- Connects a cooling hose to the water passage in a model boat's rudder blade.
- Blade: aluminium, 4.5 mm thick. The passage is a 2.8 mm hole, drilled down from its flat top edge, midway between the faces.
- Hose: soft silicone, 3 mm bore, 6 mm outside. It comes off upward and flexes each time the rudder turns.
- Water at about 0.85 bar, at most 1.2 bar.
- No hose clip is fitted here.
- Nothing may stand out beyond the blade's two faces, apart from the hose.
- Quantity: 1,500 a year, for fresh and brackish water.

A 4.5 mm blade edge leaves no room for a useful thread round a water passage, so the nipple has a plain peg that is glued in.

- The peg is 2.76 mm across and 3.5 mm long, a close fit in the 2.8 mm hole with room for a film of adhesive.
- A collar 4.5 mm across and 1 mm thick stops it on the blade's edge, flush with both faces.
- The barb's ridge is 4 mm across, so it stretches the 3 mm hose by a third. Behind it the stem drops to 3.3 mm, and the hose closes in. At 1.2 bar the water pushes the hose off with only 0.12 MPa x 12.6 mm² = 1.5 N, so it holds without a clip.
- The 1.8 mm bore leaves 0.48 mm of wall in the peg.

Free-cutting brass suits such thin walls and stands the water. The part is turned and parted off in one chucking.

CAD program (CadQuery, mm):

```python
"""Rudder nipple."""

import cadquery as cq

BLADE_T = 4.5
WATER_D = 2.8
BARB_L = 8
BARB_ROOT, BARB_RIDGE = 1.65, 2


def barb(tip):
    """A hose barb for 3 mm bore, from its tip."""
    return [
        (1.35, tip),
        (BARB_RIDGE, tip - 2.5),
        (BARB_RIDGE, tip - 3),
        (BARB_ROOT, tip - 3),
        (BARB_ROOT, tip - BARB_L),
    ]


RISER_TIP, RISER_PEG = 1 + BARB_L, 3.5
RISER_OUT = barb(RISER_TIP) + [
    (BLADE_T / 2, 1),
    (BLADE_T / 2, 0),
    (WATER_D / 2 - 0.02, 0),
    (WATER_D / 2 - 0.02, -RISER_PEG),
]
RISER_BORE = 1.8

inside = [(RISER_BORE / 2, -RISER_PEG), (RISER_BORE / 2, RISER_TIP)]

result = (
    cq.Workplane("XZ")
    .polyline(RISER_OUT + inside)
    .close()
    .revolve(360, (0, 0, 0), (0, 1, 0))
)
```
